- Job: floor of a servo's gear box; locates motor, pins, output bearing and sensor to each other.
- Datum: servo base, middle of the case; x toward the output.
- Lies on the case at z = 24.3, inside a cover 38 x 17.7 mm; pressed down at z = 25.5.
- Case's motor cradle: 17.2 mm inside, up to z = 24.3; its wall has a notch 6.2 wide and 1.6 deep at the centre pin.
- Upper seam ring: 0.7 mm cord, lies on the case, stretched round the deck's edge.
- Motor, x = -9.3: 17 mm face at z = 22.9, pilot 5 x 1.2, M1.6 holes at y = ±5.5; pinion 3.5 across, z = 25 to 27.
- Centre pin, x = -0.3: bush 4 x 2, top at z = 25.7; 171 N.
- Outer pin: 2 mm, over the motor's axis, foot at z = 29.5; 35 N. Round it turns a cup, 8 mm inside, z = 27.2 to 31.4.
- A wheel 15.6 x 1 on the centre pin, from z = 25.85, must reach the motor pinion and be fitted afterwards.
- Output bearing, x = 10.2: 11 x 4, z = 21.5 to 25.5; 209 N.
- Sensor below it, a potentiometer: 10 x 10 x 5.5, top at z = 19.3; mustn't turn. Its 2.4 mm shaft reaches up into the output shaft.
- Screws pass at (±17.5, ±7.25), 2 mm, and (3.85, ±8), 1.6 mm.
- Greased; 50,000 a year.

Gear centres are best held by one piece, so every lower seat is moulded into a single PA6-GF30 part on a 1.2 mm plate.

The outer pin stands right over the motor's pinion, so it needs a bridge. This is 7.4 mm across, which clears the cup by 0.3 mm, and its leg ends 0.8 mm past the motor's axis, which leaves the side toward the centre pin open. The underside is at z = 28.3. The 1 mm wheel therefore slides through the 1.3 mm gap above the pinion and then drops into mesh. A closed bridge would block it. The pin is pressed into a 1.98 mm hole.

The output bearing sits in a well with a 10.96 mm seat and walls 1.4 mm thick, tied to the centre boss by a 3 mm web.

Under the well, two fences stop the sensor turning and two hooks hold it up. The hooks' catches lie 0.2 mm behind its back, so they close despite moulding scatter; a dab of adhesive takes up the play between the fences. Windows through the deck let the mould form the catches without slides.

CAD program (build123d, mm):

```python
"""Gear deck."""

import math
from dataclasses import dataclass
from build123d import *

LENGTH = 40.5
WIDTH = 20.2
UPPER_SEAM = 24.3
WALL = 1.2
DRAFT = 0.6
FLOOR_R = 0.4
NEST_PLAY = 0.05
CASE_SCREW_PITCH = (35, 14.5)
DECK_SCREW_HOLE = 2.1
TOP_SCREW_X = 3.85
TOP_SCREW_Y = 8
M16_HOLE = 1.8
GROOVE_WIDE = 0.85
GROOVE_LAND = 0.45
CORD_INSET, CORD_CORNER_R = GROOVE_LAND + GROOVE_WIDE / 2, 1.2


@dataclass(frozen=True)
class Gear:
    """An involute spur gear with a tooth on +x."""
    module: float
    teeth: int
    shift: float
    tip_d: float
    pressure_angle: float = 20
    backlash: float = 0.01
    root_r: float = 0  # for moulded teeth; a hob leaves a fillet of its own

    @property
    def pitch_d(self):
        return self.module * self.teeth

    @property
    def root_d(self):
        return self.module * (self.teeth - 2.5 + 2 * self.shift)

    @property
    def base_d(self):
        return self.pitch_d * math.cos(math.radians(self.pressure_angle))

    def flank(self, d, tooth, side):
        """The point at diameter d on one side (1 or -1) of a tooth."""
        alpha, roll = math.radians(self.pressure_angle), math.acos(min(1, self.base_d / d))
        thick = self.module * (math.pi / 2 + 2 * self.shift * math.tan(alpha)) - self.backlash
        half = thick / self.pitch_d + math.tan(alpha) - alpha - math.tan(roll) + roll
        return polar(d / 2, 360 * tooth / self.teeth + side * math.degrees(half))


@dataclass(frozen=True)
class Cluster:
    """A compound gear: the pinion's teeth, turned down to a stub, are pressed into a star hole in the wheel."""
    wheel: Gear
    pinion: Gear
    wheel_z: tuple  # underside, top
    pinion_z: tuple  # both ends, stub included
    shoulder_z: float  # where the wheel seats on the full teeth
    stub_d: float
    pilot_d: float  # the hole that is broached to a star
    bore: float  # runs on its pin


def polar(r, angle):
    return r * math.cos(math.radians(angle)), r * math.sin(math.radians(angle))


PINION_BORE = 2.03  # a running fit on the 2 mm pins, with room for hardening and the wheel's press
SECOND = Cluster(Gear(0.3, 49, -0.5, 15.0, backlash=0.02), Gear(0.4, 10, 0.45, 5.1), (27.2, 32.9), (31.35, 35.7), 32.9, 4.4, 3.7, PINION_BORE)
THIRD = Cluster(Gear(0.4, 35, -0.45, 14.3), Gear(0.5, 10, 0.45, 6.4), (33.3, 35.5), (29.05, 35.7), 33.3, 5.2, 4.4, PINION_BORE)
OUTPUT_WHEEL = Gear(0.5, 32, -0.45, 16.5, backlash=0.015, root_r=0.3)  # moulded with round roots
OUTPUT_X = 10.2
CENTRE_X = OUTPUT_X - (OUTPUT_WHEEL.pitch_d + THIRD.pinion.pitch_d) / 2
MOTOR_X = CENTRE_X - (THIRD.wheel.pitch_d + SECOND.pinion.pitch_d) / 2
BREAK = 0.15
BUSH_SEAT_D = 3.96
BUSH_BOSS_R = 3.0
LOWER_BUSH_Z = 23.7
LOWER_BEARING = (4, 11, 4)
LOWER_BEARING_Z = 21.5
RING_FACE = 0.7
RING_RELIEF = 0.15
SEAT_PRESS = 0.04
DECK_TOP, DECK_INSET = UPPER_SEAM + WALL, GROOVE_LAND + GROOVE_WIDE
MOTOR_Z = 22.9
MOTOR_D = 17
MOTOR_BOSS = (5, 1.2)
MOTOR_SCREW_Y = 5.5
DISH_D, DISH_Z = 15, 24.2
BRIDGE_R, BRIDGE_UNDER, BRIDGE_TOP, BRIDGE_HUB_R, BRIDGE_HUB_TOP = 3.7, 28.3, 29.5, 2.3, 31.25
BRIDGE_BACK = 0.8  # how far the bridge's leg passes the motor's axis
OUTER_PIN_SEAT_D, OUTER_PIN_Z = 1.98, 29.5
WELL_R, WELL_Z, WELL_HOLE, WELL_WEB = 6.9, 20.3, 2.8, 3  # the well that holds the lower bearing
SENSOR_SIZE = 10
SENSOR_HIGH = 5.5
SENSOR_TOP = 19.3
SENSOR_Z, SENSOR_PLAY, SENSOR_PAD_D = SENSOR_TOP - SENSOR_HIGH, 0.05, 7
HOOK_WIDE, HOOK_THICK, HOOK_CATCH, HOOK_NOSE, HOOK_WINDOW = 3, 0.9, 0.35, 1.4, 1.3
HOOK_PLAY = 0.2  # between the potentiometer's back and the catches, so that they always close
CATCH_Z = SENSOR_Z - HOOK_PLAY
FENCE_WIDE, FENCE_THICK, FENCE_DEEP = 6, 1.0, 2.8
BELOW, ABOVE = (Align.CENTER, Align.CENTER, Align.MAX), (Align.CENTER, Align.CENTER, Align.MIN)
CASE_SCREWS = [(i * CASE_SCREW_PITCH[0] / 2, j * CASE_SCREW_PITCH[1] / 2) for i in (-1, 1) for j in (-1, 1)]
TOP_SCREWS = [(TOP_SCREW_X, j * TOP_SCREW_Y) for j in (1, -1)]
MOTOR_SCREWS = [(MOTOR_X, j * MOTOR_SCREW_Y) for j in (1, -1)]


def up(z, x=0):
    """A sketch plane at height z that looks up."""
    return Plane((x, 0, z), x_dir=(1, 0, 0), z_dir=(0, 0, 1))


def down(z, x=0):
    """A sketch plane at height z that looks down."""
    return Plane((x, 0, z), x_dir=(1, 0, 0), z_dir=(0, 0, -1))


def inset(by, radius):
    """Length, width and corner radius of the case's outline, drawn in by so much."""
    return LENGTH - 2 * by, WIDTH - 2 * by, radius


def groove_outline(by):
    """An outline that runs parallel to the seam rings."""
    return inset(by, CORD_CORNER_R + CORD_INSET - by)


def seat_hole(d, deep):
    """A flat-bottomed hole below z = 0, with a lead-in."""
    with BuildPart(mode=Mode.PRIVATE) as hole:
        Cylinder(d / 2, deep, align=BELOW)
        Cone(d / 2, d / 2 + BREAK, 2 * BREAK, align=BELOW)
    return hole.part


def sunk(sketch, deep, radius, draft=0):
    """What a pocket takes out: a sketch drawn along its normal, with a rounded floor."""
    with BuildPart(mode=Mode.PRIVATE) as room:
        extrude(sketch.sketch, deep, dir=sketch.workplanes[0].z_dir, taper=draft)
        fillet(room.edges().group_by(Axis((0, 0, 0), sketch.workplanes[0].z_dir))[-1], radius)
    return room.part


def bridge_room():
    """The room under the outer pin's bridge: the motor's pilot bore, open toward the first gear."""
    with BuildPart(mode=Mode.PRIVATE) as room:
        with BuildSketch(up(MOTOR_Z, MOTOR_X)):
            Circle(BRIDGE_R + 0.2)
            with Locations((BRIDGE_BACK, 0)):
                Rectangle(3 * BRIDGE_R, 3 * BRIDGE_R, align=(Align.MAX, Align.CENTER), mode=Mode.SUBTRACT)
            Circle(MOTOR_BOSS[0] / 2 + NEST_PLAY)
        extrude(amount=BRIDGE_UNDER - MOTOR_Z, taper=DRAFT)
    return room.part


def hook_windows():
    """The openings in the deck through which the hooks' catches are moulded."""
    with BuildPart(mode=Mode.PRIVATE) as windows:
        with BuildSketch(down(LOWER_BEARING_Z, OUTPUT_X)):
            with GridLocations(SENSOR_SIZE + 0.26 - HOOK_WINDOW, 0, 2, 1):
                Rectangle(HOOK_WINDOW, HOOK_WIDE + 0.6)
        extrude(amount=LOWER_BEARING_Z - CATCH_Z, taper=DRAFT)
    return windows.part


half = SENSOR_SIZE / 2
with BuildPart() as deck:
    # the upper seam ring is stretched round the plate's edge
    with BuildSketch(up(UPPER_SEAM)):
        RectangleRounded(*groove_outline(DECK_INSET))
        with Locations(*CASE_SCREWS):
            Circle(DECK_SCREW_HOLE / 2, mode=Mode.SUBTRACT)
        with Locations(*[(x, y + math.copysign(1, y)) for x, y in TOP_SCREWS]):
            SlotCenterToCenter(2, M16_HOLE, rotation=90, mode=Mode.SUBTRACT)
    extrude(amount=WALL)
    # dished motor seat, which is also the spigot in the cradle
    with Locations((MOTOR_X, 0, MOTOR_Z)):
        Cylinder(MOTOR_D / 2, UPPER_SEAM - MOTOR_Z, align=ABOVE)
    chamfer(deck.edges().group_by(Axis.Z)[0], 2 * BREAK)
    with BuildSketch(down(DECK_TOP, MOTOR_X), mode=Mode.PRIVATE) as dish:
        Circle(DISH_D / 2)
    add(sunk(dish, DECK_TOP - DISH_Z, FLOOR_R), mode=Mode.SUBTRACT)
    with Locations(*[(x, y, DISH_Z) for x, y in MOTOR_SCREWS]):
        Hole(M16_HOLE / 2, DISH_Z - MOTOR_Z)
    # boss of the centre bush
    with Locations((CENTRE_X, 0, MOTOR_Z)):
        Cylinder(BUSH_BOSS_R, DECK_TOP - MOTOR_Z, align=ABOVE)
    with Locations((CENTRE_X, 0, DECK_TOP)):
        add(seat_hole(BUSH_SEAT_D, DECK_TOP - LOWER_BUSH_Z), mode=Mode.SUBTRACT)
    # bridge over the motor pinion, for the outer pin
    with BuildSketch(up(DISH_Z, MOTOR_X)):
        Circle(BRIDGE_R)
    extrude(amount=BRIDGE_TOP - DISH_Z, taper=DRAFT)
    with Locations((MOTOR_X, 0, BRIDGE_TOP)):
        Cylinder(BRIDGE_HUB_R, BRIDGE_HUB_TOP - BRIDGE_TOP, align=ABOVE)
    add(bridge_room(), mode=Mode.SUBTRACT)
    with Locations((MOTOR_X, 0, BRIDGE_HUB_TOP)):
        add(seat_hole(OUTER_PIN_SEAT_D, BRIDGE_HUB_TOP - OUTER_PIN_Z), mode=Mode.SUBTRACT)
    # well for the lower bearing, tied to the centre boss, with a pad for the potentiometer
    with BuildSketch(down(UPPER_SEAM, OUTPUT_X)):
        Circle(WELL_R)
    extrude(amount=UPPER_SEAM - WELL_Z, taper=DRAFT)
    with Locations((CENTRE_X + BUSH_BOSS_R, 0, MOTOR_Z)):
        Box(2, WELL_WEB, UPPER_SEAM - MOTOR_Z, align=ABOVE)
    with Locations((OUTPUT_X, 0, SENSOR_TOP)):
        Cylinder(SENSOR_PAD_D / 2, WELL_Z - SENSOR_TOP, align=ABOVE)
    with BuildSketch(Plane.XZ.shift_origin((OUTPUT_X, 0, 0))):
        seat, hole, floor = (LOWER_BEARING[1] - SEAT_PRESS) / 2, WELL_HOLE / 2, LOWER_BEARING_Z - RING_RELIEF
        Polygon((0, SENSOR_TOP), (hole + 2 * BREAK, SENSOR_TOP), (hole, SENSOR_TOP + 2 * BREAK), (hole, floor), (seat - RING_FACE, floor),
                (seat - RING_FACE, LOWER_BEARING_Z), (seat, LOWER_BEARING_Z), (seat, DECK_TOP - 0.3), (seat + BREAK, DECK_TOP), (0, DECK_TOP), align=None)
    revolve(axis=Axis((OUTPUT_X, 0, 0), (0, 0, 1)), mode=Mode.SUBTRACT)
    # two fences key the potentiometer, two hooks hold it up
    with BuildSketch(down(WELL_Z, OUTPUT_X)):
        with GridLocations(0, SENSOR_SIZE + 2 * SENSOR_PLAY + FENCE_THICK, 1, 2):
            Rectangle(FENCE_WIDE, FENCE_THICK)
    extrude(amount=FENCE_DEEP)
    with BuildSketch(down(WELL_Z, OUTPUT_X)):
        with GridLocations(SENSOR_SIZE + HOOK_THICK - HOOK_CATCH + 0.1, 0, 2, 1):
            Rectangle(HOOK_THICK + HOOK_CATCH + 0.25, HOOK_WIDE)
    extrude(amount=WELL_Z - CATCH_Z + HOOK_NOSE, taper=DRAFT)
    add(hook_windows(), mode=Mode.SUBTRACT)
    with BuildSketch(Plane.XZ.shift_origin((OUTPUT_X, 0, 0))):
        tip = CATCH_Z - HOOK_NOSE
        Polygon((-half - 0.2, tip), (half + 0.2, tip), (half - HOOK_CATCH - 0.1, CATCH_Z - 0.15), (-half + HOOK_CATCH + 0.1, CATCH_Z - 0.15), align=None)
    extrude(amount=HOOK_WIDE, both=True, mode=Mode.SUBTRACT)

result = deck.part
```
